A two-wheel classroom robot needs a third support that slides on the floor behind its driven wheels. Datum: the floor point under the support's centre, z up.

- Meets the body's flat underside at z = 15 mm. The body's floor is 2 mm thick there, with two 2.6 mm holes at 5 mm to either side of the centre, reached from inside.
- Carries 0.74 N and slides in every direction, since the robot also turns on the spot.
- Must climb a 3 mm mat edge from any side. The tyres can pull with about 1.3 N; take a sliding friction of 0.3.
- A battery door ends 14 mm ahead of the centre, 13.4 mm above the floor.
- Dry indoor floors; 400 a year.

Sliding in every direction calls for a round shape, so the skid is a solid of revolution. Its sole starts as an arc of 6 mm radius and runs into a cone rising at 20°. With a friction angle of 17°, climbing takes 0.74 × tan 37° = 0.56 N, under half of what the tyres can pull. The cone reaches about 4.3 mm above the floor, clear of a 3 mm edge, and ends in a 1 mm rounding.

Above that the body narrows to an 18 mm neck against the underside, which keeps it away from the battery door. Two blind pilots, 1.7 mm across and 5.6 mm deep, take 2.2 × 6.5 mm tapping screws from inside; 4.5 mm of each screw enters the skid. No screw head faces the floor.

It is printed in PLA, neck on the bed, in 0.15 mm layers so that the sole comes out smooth.

CAD program (CadQuery, mm):

```python
"""Skid."""

import math

import cadquery as cq

SIDES = (-1, 1)  # right, left
PILOT = 1.7
PILOT_DEEP = 5.6
BOTTOM = 15
SKID_D = 28
SKID_NECK = 18
SKID_TIP = 6
SKID_RAMP = 20
SKID_EDGE = 1
SKID_SCREWS = [(side * 5, 0) for side in SIDES]


def tip(angle):
    """Point on the rounded tip, at an angle from its lowest point."""
    a = math.radians(angle)
    return (SKID_TIP * math.sin(a), SKID_TIP * (1 - math.cos(a)))


tip_x, tip_z = tip(SKID_RAMP)
sole_z = tip_z + (SKID_D / 2 - tip_x) * math.tan(math.radians(SKID_RAMP))

skid = (
    cq.Workplane("XZ")
    .moveTo(0, 0)
    .threePointArc(tip(SKID_RAMP / 2), (tip_x, tip_z))
    .lineTo(SKID_D / 2, sole_z)
    .lineTo(SKID_NECK / 2, BOTTOM)
    .lineTo(0, BOTTOM)
    .close()
    .revolve(360, (0, 0), (0, 1))
    .edges(cq.selectors.RadiusNthSelector(-1))
    .fillet(SKID_EDGE)
    .faces(">Z")
    .workplane(origin=(0, 0, BOTTOM))
    .pushPoints(SKID_SCREWS)
    .hole(PILOT, PILOT_DEEP)
)

result = skid
```
